In a fibre aligner, a small stand moves sideways on two parallel leaf springs. This piece anchors the leaves to the frame.

Datum: the frame's wall, and a ledge that rises 1.5 mm from it, parallel to the fibre. Distances along the wall are from the ledge.

- The leaves are 0.2 mm thick and 9 mm wide, and stand square to the wall. They are centred 2.1 and 9.6 mm from the ledge. Each is bonded 4 mm deep beside a 0.2 mm shim, and its free length starts 6 mm above the wall.
- The leaves must be parallel to each other and to the ledge.
- Two M2 × 10 screws come through the 6 mm wall, 6.4 mm from the ledge and 6 mm apart along the fibre.
- A 3 mm guard rod stands midway between the screws, 4.55 mm from the ledge. It catches the outer leaf if the stand is knocked.
- The drive pushes the stand away from the ledge with up to 8 N, 26 mm above the wall.
- A moving arm passes 13 mm from the ledge.
- 4,000 a year.

Parallel leaves keep the stand from tilting, so the two slits matter most. The foot is a 6061 aluminium block, 11.5 × 6 × 10 mm, whose outline and slits are milled in one set-up. The side that lies on the ledge is then true to both slits.

Each slit is 0.45 mm wide and 4 mm deep. Leaf and shim fill 0.4 mm, which leaves a thin film of glue. About 1.8 mm of metal stands outside each slit.

The screws' threads go right through the block, and 4 mm of each screw engages. The drive's 8 N at 26 mm tips the foot with 208 N·mm about its far edge, 5.1 mm from the screws. That is about 20 N on each, light for M2.

The rod's seat is reamed 3.03 mm for bonding. It leaves 0.8 mm of wall to the outer slit and 1 mm to the threads.

The part in CadQuery (millimetres):

```python
"""Leaf foot. The wall is at y = 26 and the foot rises from it toward -y; the ledge is at x = 18, and z runs along the fibre."""

import cadquery as cq

GLUE_PLAY = 0.03
VEE_IN = 26
STAND_W = 10
LEAF_US = (8.5, 16)
SLIT = 0.45
SLIT_DEPTH = 4
FOOT_U, FOOT_V, FOOT_SCREWS, GUARD_ROD = (6.5, 18), 20, [(11.6, 2), (11.6, 8)], (13.45, 6.6, STAND_W / 2)

slits = (
    cq.Workplane("XY")
    .pushPoints([(u, FOOT_V + SLIT_DEPTH / 2) for u in LEAF_US])
    .rect(SLIT, SLIT_DEPTH)
    .extrude(STAND_W)
)

foot = (
    cq.Workplane("XY", origin=(FOOT_U[0], FOOT_V, 0))
    .box(FOOT_U[1] - FOOT_U[0], VEE_IN - FOOT_V, STAND_W, centered=False)
    .cut(slits)
)

front = cq.Workplane("XZ", origin=(0, FOOT_V, 0))
foot = foot.copyWorkplane(front).pushPoints(FOOT_SCREWS).hole(2)
foot = foot.copyWorkplane(front).pushPoints([(GUARD_ROD[0], GUARD_ROD[2])]).hole(3 + GLUE_PLAY)

result = foot
```
